This is the front and both sides of the lifting hood on a cabinet parts washer. A sponge seal under it, its bulb 11 mm wide and 6 mm high when shut, lands on the cabinet's 30 mm rim. The seal's drip lip hangs inside the rim and leads the cleaner back into the cabinet. Heights count from the rim's level part, y rearward from the cabinet's front corners.

- Rim, outside: 770 mm wide, with a 190 mm nose at y = -123 and facets at 23 degrees. From y = 26 its sides climb at 45 degrees.
- Top sheet: crown at y = 315, height 352; it falls forward at 14 degrees and runs level back to y = 355.
- Glove collars, 135 mm outside: square to the facets, 214 mm either side of centre, height 130.
- Carrying posts, 8 mm spigots, two a side: y = 40, height 41; y = 174, height 214.

The whole hood should weigh about 61 N. Two gas springs take about half of that as it leaves the rim. A hand lifts it by one port with up to 60 N. Warm cleaner runs down the inside. Yearly need: 3,000.

Nose, facets and sides are one strip of DC01, cut by laser and folded at 23 and 67 degrees. The upright corners are then bends, which can't leak. A press tool for a strip nearly 1.5 m long would not pay at 3,000 a year.

The sheet is 0.8 mm because the hood is lifted by hand. Its area is about 0.30 m², so 0.2 mm more would add 0.30 x 0.2 x 7.85 = 0.47 kg.

A 14 mm lip is folded in along the lower edge. It stiffens the edge and gives the seal's 11 mm bulb 1.5 mm to spare on each side. The front stands 14 mm in from the cabinet's outside and the sides 16.5 mm, which puts the seal on the rim. The lip's corners are welded shut.

The upper edge follows the top sheet, ready for welding. Holes of 135.6 mm take the collars, and holes of 8.1 mm place the posts. The welded hood is powder coated.

The model, in FreeCAD:

```python
"""Hood wall. Nose, facets and sides in one strip, with a lip folded in along its lower edge; the lip's corners are welded shut. Origin: midway between the cabinet's front corners, level with that edge, 6 above the rim; x points right, y rearward and z up. PORT_Z and the posts' z count from the ground, where the rim's level part is at 1006."""

import math
import FreeCAD as App
import Part
from FreeCAD import Vector

HOOD_SKIN = 0.8
CORNER_GAP = 0.2  # a flange stops so far short of a corner
WIDTH = 770
FLOOR_Z = 903
CHAMBER_H = 452
RIM_H = 103
FACET = 23  # degrees
NOSE_W = 190
SLOPE = 45  # the side walls' front edge, degrees
SLOPE_Y = 26  # where it leaves the rim
HALF = WIDTH / 2
NOSE_Y = -(HALF - NOSE_W / 2) * math.tan(math.radians(FACET))
HOOD_W = 737
HOOD_INSET = 14  # behind the cabinet's facets
SEAL_GAP = 6
HOOD_LIP = 14  # return flange on the seal
TOP_SLOPE = 14  # degrees
CROWN_Y, HOOD_REAR_Y = 315, 355
HOOD_Z = FLOOR_Z + RIM_H + SEAL_GAP
HOOD_PROUD = 3  # over the cabinet's roof
HOOD_H = FLOOR_Z + CHAMBER_H + HOOD_PROUD - HOOD_Z
HOOD_POSTS = ((40, 1047), (174, 1220))  # (y, z); their plug welds show on the hood's sides
PORT_Z, PORT_RUN = 1136, 168  # run: along the facet from its outer corner
PORT_D = 135
PORT_PLAY = 0.6
PIN_SEAT = 8.1
X, Y, Z = Vector(1, 0, 0), Vector(0, 1, 0), Vector(0, 0, 1)


def sin(degrees):
    return math.sin(math.radians(degrees))


def cos(degrees):
    return math.cos(math.radians(degrees))


def tan(degrees):
    return math.tan(math.radians(degrees))


def setback(t, angle=90):
    """From the outside corner of a bend to the end of its flats."""
    return 2 * t * tan(angle / 2)


def oblong(x0, y0, x1, y1):
    return [(x0, y0), (x1, y0), (x1, y1), (x0, y1)]


def plate(face, outline, t):
    """A flat of thickness t on a plane."""
    points = [face.multVec(Vector(x, y, 0)) for x, y in outline]
    flat = Part.Face(Part.makePolygon(points + points[:1]))
    return flat.extrude(face.Rotation.multVec(Z) * t)


def fold(face, a, b, t, angle=90):
    """A bend on the edge a to b of a flat; it runs on to the left, and up. Gives the bend and the plane of the next flat."""
    start, end = face.multVec(Vector(a[0], a[1], 0)), face.multVec(Vector(b[0], b[1], 0))
    along = (end - start).normalize()
    up = face.Rotation.multVec(Z)
    hinge = start + up * (2 * t)
    edge = Part.Face(Part.makePolygon([start, end, end + up * t, start + up * t, start]))
    bend = edge.revolve(hinge, along, angle)
    turn = App.Rotation(along, angle)
    normal = turn.multVec(up)
    axes = App.Rotation(along, normal.cross(along), normal, "ZXY")
    return bend, App.Placement(hinge + turn.multVec(start - hinge), axes)


def flange(face, a, b, t, depth, mitres=(0, 0)):
    """A square flange, depth high outside, its ends cut back by the mitre angles."""
    bend, side = fold(face, a, b, t)
    length, flat = math.dist(a, b), depth - 2 * t
    return bend.fuse(plate(side, [(0, 0), (length, 0), (length - flat * tan(mitres[1]), flat), (flat * tan(mitres[0]), flat)], t))


def facet_lip(face, a, b, t, depth, corner):
    """A flange on a facet: mitred at the nose, and widened at the outer end through the points (x, y) of corner, so that it meets the side's flange."""
    bend, lip = fold(face, a, b, t)
    length, flat = math.dist(a, b), depth - 2 * t
    to_local = lip.inverse()
    tip = [tuple(to_local.multVec(Vector(x, y, lip.Base.z)))[:2] for x, y in corner]
    return bend.fuse(plate(lip, [(0, 0), (length, 0), *tip, (tip[-1][0] - (tip[-1][1] - flat), flat), (flat * tan(FACET / 2), flat)], t))


def holes(points, d, along=Z, length=12):
    """Holes through a wall, each centred on its point."""
    return [Part.makeCylinder(d / 2, length, p - along * (length / 2), along) for p in points]


def facet_y(x, inset=0):
    """y of the facet, set in from the cabinet's outside, at x."""
    return (abs(x) - HALF) * tan(FACET) + inset / cos(FACET)


def nose_x(inset=0):
    return NOSE_W / 2 - inset * tan(FACET / 2)


def hood_height(y):
    return HOOD_H - max(CROWN_Y - y, 0) * tan(TOP_SLOPE)


nose_y, corner_y = NOSE_Y + HOOD_INSET, facet_y(HOOD_W / 2, HOOD_INSET)
lip, s1, s2 = setback(HOOD_SKIN), setback(HOOD_SKIN, FACET), setback(HOOD_SKIN, 90 - FACET)
nose, run = nose_x(HOOD_INSET) - s1, (corner_y - nose_y) / sin(FACET) - s1 - s2
h1, h2, h3 = (hood_height(y) - lip for y in (nose_y, corner_y - s2 * sin(FACET), CROWN_Y))
side_y = corner_y + s2
foot = SLOPE_Y - (SEAL_GAP + lip) * tan(SLOPE / 2) - side_y  # where the sloping edge begins
rear = HOOD_REAR_Y - HOOD_SKIN - side_y
heel, lip_end = (((y - foot) * tan(SLOPE), y) for y in (rear, rear - HOOD_SKIN))
seam = HOOD_SKIN + CORNER_GAP  # between facet and slope, the side comes down beside the facet's lip
corner = [(HOOD_W / 2 - x, side_y + y) for x, y in ((seam, lip), (seam, foot), (HOOD_LIP, foot))]
face = App.Placement(Vector(0, nose_y, lip), App.Rotation(Z, X, Y, "ZXY"))

# nose
front = plate(face, oblong(0, -nose, h1, nose), HOOD_SKIN)
front_lip = flange(face, (0, CORNER_GAP - nose), (0, nose - CORNER_GAP), HOOD_SKIN, HOOD_LIP, (FACET / 2, FACET / 2))

# facet and side, on the right
facet_bend, facet = fold(face, (0, nose), (h1, nose), HOOD_SKIN, FACET)
side_bend, side = fold(facet, (0, run), (h2, run), HOOD_SKIN, 90 - FACET)
wing = facet_bend.multiFuse([
    plate(facet, [(0, 0), (h1, 0), (h2, run), (0, run)], HOOD_SKIN),
    facet_lip(facet, (0, CORNER_GAP), (0, run - CORNER_GAP), HOOD_SKIN, HOOD_LIP, corner),
    side_bend,
    plate(side, [(0, 0), (h2, 0), (h3, CROWN_Y - side_y), (h3, rear - HOOD_SKIN), (h3 - HOOD_SKIN, rear), heel, (0, foot), (-lip, foot), (-lip, lip)], HOOD_SKIN),
    flange(side, (0, foot), lip_end, HOOD_SKIN, HOOD_LIP),
])
port = facet.multVec(Vector(PORT_Z - HOOD_Z - lip, run + s2 - PORT_RUN, 0))
wing = wing.cut(
    holes([port], PORT_D + PORT_PLAY, facet.Rotation.multVec(Z))
    + holes([Vector(HOOD_W / 2, y, z - HOOD_Z) for y, z in HOOD_POSTS], PIN_SEAT, X)
)

wall = front.multiFuse([front_lip, wing, wing.mirror(Vector(0, 0, 0), X)]).removeSplitter()

result = wall
Part.show(result)
```
